This right-hand member carries one side of a battery pack in a 19-inch rack and houses a sliding extension that reaches the rear post.

Datum: x rearward from the front post's inner face; y outward from a plane 11 mm inboard of its hole column; z up from the lower 2U line.

- Post: M5 screws at z 22.225, 38.1, 50.8, 66.675 and 82.55; tips stay short of x 16.
- Pack: 432–442 wide, up to 86 high, 550 deep; needs 10 mm support when pushed aside. Hole columns are 465.1 apart.
- Extension: y 2.9–11.9, 82.2 high, centred at z 44.45, edges rounded to 4.5 radius. Shoulders must land at x 612, its pull-out tab (y 9.4–17.4, z 9.35–24.35) at x 510.
- Load: 491 N down, 250 N sideways; no yielding at 1.5 times the weight.
- Identical sets stack every 88.9 mm.
- Indoors, bonded to the rack; 3,000 yearly, no dedicated dies.

One edge must support the pack and also guide the extension, so I fold the whole part from 2.5 mm S355 and change the lower fold's direction along its length. A 23 mm ledge turns inward for 476 mm and leaves 11.9 mm under a narrow pack pushed aside. Behind it, a 102 mm guide turns outward, its front end at x 510 to catch the pull-out tab.

The top guide runs from x 16, clear of the screw tips, to x 612, where the shoulders land. Both guides leave 0.4 mm around the extension.

An 18 mm round relief separates ledge and lower guide. With the extension fully out, only the web and top guide carry the sideways bending there, so the relief's large radius spreads the stress.

The front flange has five M5 threads in drawn collars, 3.5 mm long, so no nuts are needed. Turret punching and press-brake folding avoid dedicated dies. Zinc plating afterwards protects the cut edges and conducts to the rack.

The model, in OpenSCAD:

```openscad
/*
Right main rail. Origin: under the front face and the web's inner face, level with the ledge's underside.

x runs forward, against the brief's x, and z = 0 lies 0.3 below the brief's lower 2U line.
*/

$fn = 96;

T = 2.5;  // set by the rated load with 250 N sideways
R = 2;  // inside radius of the front flange, the ledge and the extension's edges
BEND = R + T;
CORNER = 3;
RELIEF = 8;  // twice the corner radius of the notch at the ledge's front end
PLAY = 0.4;  // all round the extension in its guides
U = 44.45;
DROP = 0.3;  // the ledge sinks into the gap between two units and leaves 86.7 of the 2U: for packs 86.5 high, or 86 if stacked
MID = DROP + U;
FLANGE_W = 18;
HOLE_Y = 11;
REAR_HOLES = [-22.225, -6.35, 6.35, 22.225];  // from the middle of the 2U
FRONT_HOLES = concat(REAR_HOLES, [38.1]);
THREAD = 5;  // M5, for countersunk screws in washers that centre them in the posts' square holes
COLLAR_H = 1;  // drawn from the hole's own metal and roll-tapped
MAIN_L = 612;
HEIGHT = 88;  // over the guides, centred on the 2U
SETBACK = 16;  // ledge and top guide start this far behind the front face, clear of the tip of an M5 x 16
FLANGE_BOTTOM = 13;
FLANGE_TOP = MID + HEIGHT / 2;
LEDGE_W = 23;
TOP_RELIEF = 4;  // notch where the top guide ends
LOWER_GUIDE_L = 102;
ARCH = 18;  // relief between ledge and lower guide: it takes a little off the ledge's end to spread the bending under a side load
LEDGE_END = MAIN_L - LOWER_GUIDE_L - ARCH;
GUIDE_R = BEND + PLAY;
GUIDE_DEPTH = 13;  // the lip is long enough to lie on the brake's die
GUIDE_Z = HEIGHT / 2 - GUIDE_R - T;  // where the guides leave the web, from the middle
eps = 0.01;

// Points of an arc, both ends included.
function arc(centre, r, from, to) =
    let (n = ceil($fn * abs(to - from) / 360))
    [for (i = [0:n]) let (a = from + (to - from) * i / n) centre + r * [cos(a), sin(a)]];

// An edge folded outward and down. Its root runs along +x from the origin.
module hem(radius, depth, length) {
    outer = radius + T;
    rotate([90, 0, 90])
        linear_extrude(length)
            polygon(concat(
                [[0, -eps]],
                arc([outer, 0], outer, 180, 0),
                [[2 * outer, outer - depth], [2 * outer - T, outer - depth]],
                arc([outer, 0], radius, 0, 180),
                [[T, -eps]]
            ));
}

// A square fold that leaves a web at x = -BEND, its face at x = 0.
module flange(width, height) {
    // bend
    linear_extrude(height)
        polygon(concat(
            [[-BEND - eps, 0]],
            arc([-BEND, BEND], BEND, -90, 0),
            [[0, BEND + eps], [-T, BEND + eps]],
            arc([-BEND, BEND], R, 0, -90),
            [[-BEND - eps, T]]
        ));
    // flat, with rounded outer corners
    translate([-T, 0, 0])
        rotate([90, 0, 90])
            linear_extrude(T)
                hull() {
                    translate([BEND, 0])
                        square([width - BEND - CORNER, height]);
                    for (z = [CORNER, height - CORNER])
                        translate([width - CORNER, z])
                            circle(CORNER);
                }
}

top = MID + GUIDE_Z;
bottom = MID - GUIDE_Z;
tab_x = TOP_RELIEF - SETBACK;

module web() {
    translate([0, T, 0])
        rotate([90, 0, 0])
            linear_extrude(T)
                polygon(concat(
                    [[-BEND, FLANGE_BOTTOM], [-BEND, FLANGE_TOP], [tab_x, FLANGE_TOP]],
                    arc([tab_x - TOP_RELIEF / 2, top], TOP_RELIEF / 2, 0, -180),
                    [[-MAIN_L, top], [-MAIN_L, bottom]],
                    arc([-LEDGE_END - ARCH / 2, bottom], ARCH / 2, 180, 0),
                    [[-LEDGE_END, BEND], [-SETBACK, BEND]],
                    arc([-SETBACK + RELIEF / 2, FLANGE_BOTTOM - RELIEF / 2], RELIEF / 2, 180, 90)
                ));
}

module top_guide() {
    translate([-MAIN_L, 0, top])
        hem(GUIDE_R, GUIDE_DEPTH, MAIN_L - SETBACK);
}

module lower_guide() {
    translate([LOWER_GUIDE_L - MAIN_L, 0, bottom])
        rotate([0, 180, 0])
            hem(GUIDE_R, GUIDE_DEPTH, LOWER_GUIDE_L);
}

module ledge() {
    translate([-SETBACK, T, 0])
        rotate([0, 90, 180])
            flange(LEDGE_W + T, LEDGE_END - SETBACK);
}

module front_flange() {
    translate([0, 0, FLANGE_BOTTOM])
        flange(FLANGE_W, FLANGE_TOP - FLANGE_BOTTOM);
}

// tapped collars
module at_holes() {
    for (z = FRONT_HOLES)
        translate([-T - COLLAR_H, HOLE_Y, MID + z])
            rotate([0, 90, 0])
                children();
}

module collars() {
    at_holes()
        cylinder(d = THREAD + T, h = T + COLLAR_H);
}

module threads() {
    at_holes()
        translate([0, 0, -eps])
            cylinder(d = THREAD, h = T + COLLAR_H + 2 * eps);
}

difference() {
    union() {
        web();
        top_guide();
        lower_guide();
        ledge();
        front_flange();
        collars();
    }
    threads();
}
```
